This part is the straight passage of a vacuum tee, open at both ends and joined in the middle by a branch tube of 65 mm outside diameter and 1.5 mm wall, whose axis meets its own at 90 degrees. Measured from that crossing, each end stops against a flange's lip at 76.5 mm, inside a 65.2 mm socket 6 mm deep; the lip's bore is 62 mm and should run on flush. The branch's end can be cut to suit whatever opening you choose, but the joint must be leak-tight and leave no pocket that traps gas. Air presses on the outside at 1 bar and pushes each end inwards with about 500 N, at up to 150 °C. We need 600 a year, and have no equipment for forming a tube's wall.

The sockets and lips call for 65 mm outside and 62 mm inside, which is a stock tube with a 1.5 mm wall. Stainless 304 welds well and can stay bare in vacuum. The finished length is 2 × 76.5 = 153 mm.

Equal tubes crossing at 90 degrees meet in two planes at 45 degrees, so the opening is a right-angled V milled into one side. Its root has a 4 mm radius and stops 1.7 mm short of the tube's axis, which leaves the back half whole. A mitred branch then meets the wall edge to edge, and the seam can be fused right through with no overlap to hold gas.

The V opens to 65 mm at the tube's surface and leaves 44 mm of full tube at each end. The uncut back half alone would carry the 500 N at about 500/150 + 500 × 20 × 20/14,300 = 17 N/mm², far below yield. Collapse at the opening is to be tested on the welded tee.

The part in CadQuery (millimetres):

```python
"""Run tube. A tube along z, notched for the branch; the origin is where the axes cross."""

import cadquery as cq

REACH = 82.5  # from where the axes cross to each sealing face; all three ports have room for a bolt ring at once
TUBE_D = 65
WALL = 1.5
BORE_D = TUBE_D - 2 * WALL
SADDLE_TIP_R = 4  # where the seam turns on each flank
RECESS_DEPTH = 4.5
LIP_T = 1.5  # stops the tube and is fused to it
SOCKET_Z = RECESS_DEPTH + LIP_T
TUBE_REACH = REACH - SOCKET_Z


def saddle():
    """The right-angled, round-tipped V, open toward +x, along which the branch meets the run."""
    return (
        cq.Workplane("XZ")
        .polyline([(0, 0), (REACH, -REACH), (REACH, REACH)])
        .close()
        .extrude(TUBE_D, both=True)
        .edges("<X")
        .fillet(SADDLE_TIP_R)
    )


run = (
    cq.Workplane("XY")
    .circle(TUBE_D / 2)
    .circle(BORE_D / 2)
    .extrude(TUBE_REACH, both=True)
    .cut(saddle())
)

result = run
```
